A robotic mower has three push keys on its lid. Design the cap that the finger presses. Heights are from the top of the sealed housing below the lid.

- A switch plunger, 3.5 mm thick, ends at +1.6 mm and moves 0.3 mm. The switch's body ends at −1.9 mm. Both stand in a 12.5 mm hole.
- A rubber collar with a 5.3 mm bore, 7.7 mm outside, stands round the plunger's axis from +0.2 to +3.0 mm. It must grip the cap and so keep water from the switch. The rubber's outer rim, 14.9 mm across, reaches +0.9 mm.
- The lid's opening is 18.6 mm square with 6.3 mm corner radii. The lid's upper face is at about +6.7 mm.
- The cap stands at least 4 mm above the lid, to be found with gloves on.
- A hard thumb presses with 50 N.
- Sun and rain reach it. 90,000 are needed a year.

The cap is a hollow square button with a shank in its middle, moulded in one piece of ASA for the sun.

It is 18 mm square at its hem, so 0.3 mm is free all round and it can't bind. Its top is at +12 mm, about 5 mm above the lid, with a 1 mm chamfer. The top is 2 mm thick and the walls 1.8 mm. The hem ends at +1.6 mm, which leaves 0.4 mm over the rubber's rim with the key pressed.

The shank is 5.6 mm thick, so it stretches the 5.3 mm collar and seals. It reaches down to −0.9 mm, still clear of the switch's body. Its socket is 3.6 mm wide and 2.5 mm deep, and three small ribs in it crush on the plunger, so no clip is needed. A plain press of 0.08 mm would stretch the socket's wall by about 2%, and ASA should bear no more than about 1% for years, or it may craze and split.

The ribs are 2 mm long and taper: they reach in to a 3.5 mm circle near the mouth and to 3.4 mm at the socket's end. On average each is crushed by 0.025 mm, which makes its tip 0.05 mm wide. At 90 MPa, twice ASA's yield, it pushes with 9 N. Three such pushes bend the socket's wall, 1 mm thick and 2.5 mm high, with 0.19 × 9 N × 2.3 mm = 3.9 N·mm. With the pull along the wall that is about 10 MPa, or 0.5%.

Above the socket the hole narrows to 2.6 mm. The plunger bears on this step: 50 N on 4.3 mm² is 12 MPa, well within ASA's strength. The narrower hole also lessens the sink that the shank leaves in the visible face. The shank's wall is still 1.7 mm there, over the usual 60% of the 2 mm top, so a faint ring may show; a fine grain on the face hides it.

The model, in CadQuery:

```python
"""Key. The top of the housing, from which the brief counts its heights, is at z = 269 here."""

import math
import cadquery as cq

BOARD_T = 1.6
KEY_SIZE = 18
KEY_TOP = 281
KEY_BOARD_Z = 262
SWITCH_H = 7
PLUNGER_D = 3.5
KEY_STEM_D = 5.6


def slope(degrees):
    return math.tan(math.radians(degrees))


def outline(size, radius, inset, z):
    """A square with round corners, moved inward by inset."""
    square = cq.Sketch().rect(size - 2 * inset, size - 2 * inset).vertices().fillet(radius - inset)
    return square.moved(cq.Location(cq.Vector(0, 0, z)))


def prism(size, radius, z0, z1, draft, inset=0):
    """The outline at z0, leaning in by the draft toward z1."""
    return (
        cq.Workplane("XY")
        .placeSketch(
            outline(size, radius, inset, z0),
            outline(size, radius, inset + (z1 - z0) * slope(draft), z1),
        )
        .loft(ruled=True)
    )


def post(r0, r1, z0, z1):
    """A round post, r0 in radius at z0 and r1 at z1."""
    return cq.Workplane(obj=cq.Solid.makeCone(r0, r1, z1 - z0, cq.Vector(0, 0, z0), cq.Vector(0, 0, 1)))


def rib_points(inset):
    """The rib's right-angled section, its edge toward the plunger, moved inward by inset."""
    tip, back = PLUNGER_D / 2 - 0.05 + inset * math.sqrt(2), 2 - inset
    return [(tip, 0), (back, tip - back), (back, back - tip)]


foot = KEY_BOARD_Z + BOARD_T + SWITCH_H

key = prism(KEY_SIZE, 6, foot, KEY_TOP, 1).faces(">Z").edges().chamfer(1)
key = key.cut(prism(KEY_SIZE, 6, foot - 1, KEY_TOP - 2, 1, 1.8))

# shank; the next lines cut its socket and the narrower hole
shank_h = KEY_TOP - 1 - (foot - 2.5)
key = key.union(post(KEY_STEM_D / 2, KEY_STEM_D / 2 + shank_h * slope(0.5), foot - 2.5, KEY_TOP - 1))
socket = cq.Workplane("XY", origin=(0, 0, foot - 2.5)).circle((PLUNGER_D + 0.1) / 2).extrude(2.5)
pilot = post(1.3, 1.3 - (KEY_TOP - 2 - foot) * slope(0.5), foot, KEY_TOP - 2)
key = key.cut(socket).cut(pilot)

# ribs that crush on the plunger; they taper toward the socket's mouth
rib = (
    cq.Workplane("XY", origin=(0, 0, foot - 2))
    .polyline(rib_points(2.1 * slope(1)))
    .close()
    .workplane(offset=2.1)
    .polyline(rib_points(0))
    .close()
    .loft(ruled=True)
)
for angle in (0, 120, 240):
    key = key.union(rib.rotate((0, 0, 0), (0, 0, 1), angle))

result = key
```
